- Holds the top of a fuse carrier shut, presses it down, and lets it go when the fuse melts. One per cutout, 3,000 a year.
- Datum: the mid-point between two M6 bolts, 15 mm apart, on the face behind the foot.
- The carrier ends in a 28 mm round cap with a 30 degree conical nose. The nose's 20.5 mm top lies 133 mm ahead and 46 mm up, tipped 2.5 degrees forward.
- The cap swings in from the front, up to 15 mm aside, and must stop there.
- It blows gas upward through a 19.5 mm vent.
- Downward force on the cap: 66 N, shared with a helper leaf that bears on top 88 mm ahead.
- On release the cap sinks an estimated 26 mm and must then be free.
- Contacts below reach 21 mm above the bolts.
- Rain and sun, -30 to +40 C.

The cap has to lift the leaf, snap in and stop, so each of these gets its own feature.

- **Ramp:** 27 mm long at 50 degrees. It is 50 mm wide, so a cap 15 mm aside still has its centre under it.
- **Window:** 26 mm across. The nose sinks 1.6 mm into it, and the vent blows through.
- **Tongue:** 14 mm wide, bent down 0.2 mm behind the cap, where it stops the swing.

The leaf is 2 mm stainless 301, laser-cut and bent with inside radii of 8 mm or more. Its root is 28 mm wide. If it carried the whole 66 N alone, the upright part above the bolts would see 66 x 132 / (28 x 2² / 6) = 467 MPa, which hard spring strip takes.

The root is overbent 5 degrees for the preload. Once the cap sinks, the leaf follows it by about 120 x sin 5° = 10.5 mm. The cap leaves forward, under the foot of the ramp, which comes down by about 140 x sin 5° = 12.2 mm and already lies 2.5 mm below the nose's top. That makes 15 mm, well short of the 26 available.

CAD program (CadQuery, mm):

```python
"""Latch leaf, x forward and z up; the origin lies 8.7 mm behind the brief's datum.

Drawn as the seated cap holds it: when free, the root is bent 5 degrees further.
"""

from math import cos, radians, sin, tan
import cadquery as cq

M6_HOLE = 6.6
BAND_Z = 324
REACH = 103
JAW_T = 1.5
SPRING_T = 1.2
CONTACT_BOLT_Y = 7.5
THROAT_FROM = 62
JAW_FOOT = -11
BAR_T = 4
BAR_END = 14
BAR_X = SPRING_T + JAW_T
LOWER_BOLT_Z = -69
LEAF_T = 2
LEAF_W = 28
LEAF_R = 8
LEAF_Z = 34
CROWN_X = -40
HEEL_X = 20
RAMP_L = 27
RAMP = 50
RAMP_W, WIDENS = 50, (68, 94)
SEAT_D, TONGUE_W, TONGUE_L = 26, 14, 13
STACK = BAR_X + BAR_T + 2 * LEAF_T
JOURNAL = (43, -33)
KNEE = (43, 78)
LEAN = 2.5
LUG = (-27, 36)
LIP = 3
TUBE_L = 647
UPPER_H = 50
SOCKET = 43
SPIGOT_L = 18
RECESS_H = 1
CAP_D = 28
CAP_H = 26.5
CAP_DEPTH = 17
NOSE_D = 20.5
NOSE = 30
DISC_T = 0.3
BUTTON_H = 3
UPPER_Z = LIP + TUBE_L - SOCKET
BUTTON_Z = UPPER_Z + UPPER_H + SPIGOT_L - RECESS_H
CAP_Z = BUTTON_Z + BUTTON_H + DISC_T - CAP_DEPTH
SEAT_DEPTH = (SEAT_D - NOSE_D) / 2 * tan(radians(NOSE))
MID = cq.Location((0, 0, BAND_Z - LOWER_BOLT_Z + BAR_END))
TOP, LOW = MID * cq.Location((REACH, 0, BAND_Z)), MID * cq.Location((REACH, 0, -BAND_Z))
PIVOT = LOW * cq.Location((JOURNAL[0], 0, JOURNAL[1]))
KNUCKLE = PIVOT * cq.Location((KNEE[0], 0, KNEE[1]))
TUBE = KNUCKLE * cq.Location((0, 0, 0), (0, 1, 0), LEAN) * cq.Location((-LUG[0], 0, -LUG[1]))
SEAT = TUBE * cq.Location((0, 0, CAP_Z + CAP_H - SEAT_DEPTH))


def polar(start, length, angle):
    return start[0] + length * cos(radians(angle)), start[1] + length * sin(radians(angle))


def seen_from(frame, other, x, z):
    """The point x, z of another frame, in this one."""
    point = (frame.inverse * other * cq.Location((x, 0, z))).toTuple()[0]
    return point[0], point[2]


def bent(points, thickness, radius):
    """Section of a bent strip; the metal lies left of the line."""
    points = [cq.Vector(*p) for p in points]
    runs = [(b - a).normalized() for a, b in zip(points, points[1:])]
    lefts = [cq.Vector(-run.y, run.x) * thickness for run in runs]

    # ends of the straight runs, on the line and on the far side of the metal
    line, far = [points[0]], [points[0] + lefts[0]]
    for i, corner in enumerate(points[1:-1]):
        setback = radius * tan(runs[i].getAngle(runs[i + 1]) / 2)
        before, after = corner - runs[i] * setback, corner + runs[i + 1] * setback
        line += [before, after]
        far += [before + lefts[i], after + lefts[i + 1]]
    line.append(points[-1])
    far.append(points[-1] + lefts[-1])

    section = cq.Workplane("XZ").moveTo(far[0].x, far[0].y)
    for side in (line, far[::-1]):
        section = section.lineTo(side[0].x, side[0].y).lineTo(side[1].x, side[1].y)
        for bend_end, run_end in zip(side[2::2], side[3::2]):
            section = section.tangentArcPoint((bend_end.x, bend_end.y), relative=False)
            section = section.lineTo(run_end.x, run_end.y)
    return section.close()


def leaf(x, points, width):
    """A spring leaf that rises from its bolted foot at x."""
    strip = bent([(x, JAW_FOOT), (x, points[0][1]), *points], LEAF_T, LEAF_R + LEAF_T).extrude(width / 2, both=True)
    holes = (
        cq.Workplane("YZ", origin=(x, 0, 0))
        .pushPoints([(-CONTACT_BOLT_Y, 0), (CONTACT_BOLT_Y, 0)])
        .circle(M6_HOLE / 2)
        .extrude(-LEAF_T)
    )
    return strip.cut(holes)


seat, heel = TOP.inverse * SEAT, seen_from(TOP, SEAT, HEEL_X, 0)
stop = -CAP_D / 2 - LEAF_T - 0.2
root = stop - LEAF_R - LEAF_T

part = leaf(STACK, [(THROAT_FROM, LEAF_Z), seen_from(TOP, SEAT, CROWN_X, 0), heel, polar(heel, RAMP_L, RAMP)], RAMP_W)

sides = (
    cq.Workplane("XY")
    .polyline([(0, LEAF_W / 2), (WIDENS[0], LEAF_W / 2), (WIDENS[1], RAMP_W / 2), (0, RAMP_W / 2)])
    .close()
    .extrude(2 * LEAF_Z, both=True)
    .mirror("XZ", union=True)
)

# the cap's nose sits in this window, and vents through it
window = (
    cq.Workplane(cq.Plane(seat))
    .circle(SEAT_D / 2)
    .extrude(LEAF_T)
    .moveTo(root / 2, 0)
    .rect(-root, TONGUE_W + 2.5 * LEAF_T)
    .extrude(LEAF_T)
)

# its tongue stops the cap
tongue = bent([(root - 1, 0), (stop, 0), (stop, -TONGUE_L)], LEAF_T, LEAF_R).extrude(TONGUE_W / 2, both=True)

result = part.cut(sides).cut(window).union(cq.Workplane(obj=tongue.val().moved(seat)))
```
